In a brushless alternator, a small stationary ring of eight poles magnetises the exciter. Each pole needs a field coil.

- Pole: 36 wide, 45 long along the shaft, pointing inward; the next pole is 45° away.
- Its shoe is 52 wide, and its outer shoulder lies 96 mm from the shaft's axis.
- The ring's inside is at a radius of 128 mm.
- Beyond each end of the pole 40 mm are free along the shaft.
- Duty: 1,050 ampere-turns at 6.2 A, continuous, in moving cooling air.
- The core is already insulated, and its laminated corners must not cut the wire.
- 3,200 coils a year.

The shoe is wider than the pole, so a finished coil would not slip over it; the copper is wound in place and varnished into a solid ring.

1,050 ampere-turns at 6.2 A mean 170 turns. The ring is 12 mm thick and 26 high, 312 mm², which is 3.4 A/mm² over the whole section, insulation included.

It starts on the shoe's shoulder at a radius of 96 and ends at 122. Its outer corners, 30 mm off the pole's centreline, reach a radius of 125.6 and clear the ring by 2.4 mm. Neighbouring coils stay 18 mm apart at the shoes, so air passes between them.

Along the pole the copper's opening is 51, 3 mm longer than the core at each end. The inner corners have a 3 mm radius that begins where the core stops. Were those 3 mm left empty, wire wound taut would pull in onto the steel's edges. So before winding, a strip of glass laminate 3 mm thick, 36 wide and 28 high, its two outer upright edges rounded to 3 mm, is glued to each end of the pole; it stays there, and the wire turns on it. To its width comes what the insulation adds to the pole's, so that no corner of the core stands out beside it. It reaches 1 mm past the copper at both edges, so that the first and last turns lie on it too. The program builds both strips in one solid with the copper. Outside, the ring is 60 x 75.

CAD program (build123d, mm):

```python
"""Exciter coil."""

import math
from functools import cache
from build123d import *

X, Y, Z = Vector(1, 0, 0), Vector(0, 1, 0), Vector(0, 0, 1)
EXCITER = (-845, -800)
CUT = Mode.SUBTRACT


def outline(*points):
    """A face through (u, v) points; (u, v, radius) rounds that corner."""
    spots, corners, edges = [Vector(*p[:2]) for p in points], [], []
    for k, (point, spot) in enumerate(zip(points, spots)):
        if len(point) < 3 or not point[2]:
            corners.append([spot])
            continue
        back, on = ((spots[(k + step) % len(spots)] - spot).normalized() for step in (-1, 1))
        half, r = math.acos(back.dot(on)) / 2, point[2]
        corners.append([spot + back * (r / math.tan(half)), spot + (back + on).normalized() * (r / math.sin(half) - r), spot + on * (r / math.tan(half))])
    for here, following in zip(corners, corners[1:] + corners[:1]):
        if len(here) == 3:
            edges.append(Edge.make_three_point_arc(*here))
        if (following[0] - here[-1]).length > 1e-6:
            edges.append(Edge.make_line(here[-1], following[0]))
    return [Face(Wire(edges))]


def rect(u0, u1, v0, v1, r=0):
    return outline((u0, v0, r), (u1, v0, r), (u1, v1, r), (u0, v1, r))


def rects(w, h, centres=((0, 0),), r=0):
    return [face for u, v in centres for face in rect(u - w / 2, u + w / 2, v - h / 2, v + h / 2, r)]


def pad(sketch, axis, start, end, mode=Mode.ADD, at=Location(), draft=0):
    """Extrudes a sketch along X, Y or Z from start to end; at places the feature."""
    plane = Plane.YZ if axis == X else Plane.XZ if axis == Y else Plane.XY
    place = at * Pos(axis * start) * plane.location
    faces, way = [face.moved(place) for face in sketch], way_in(at, axis) * math.copysign(1, end - start)
    if draft:
        faces = [face if face.normal_at().dot(way) > 0 else -face for face in faces]
    extrude(faces, amount=abs(end - start), dir=way, taper=draft, mode=mode)


def point_in(frame, point):
    return (frame * Pos(Vector(point))).position


def way_in(frame, way):
    return point_in(frame, way) - frame.position


EXCITER_POLE = 36


@cache
def make_exciter_coil():
    core = EXCITER[1] - EXCITER[0]
    length = core + 6
    with BuildPart() as coil:
        pad(rects(EXCITER_POLE + 24, length + 24, r=15), Z, 96, 122)
        pad(rects(EXCITER_POLE, length, r=3), Z, 95, 123)  # leaves a laminate strip at each end of the pole, on which the wire turns
        pad(rects(EXCITER_POLE, core), Z, 95, 123, CUT)
    return coil.part


result = make_exciter_coil()
```
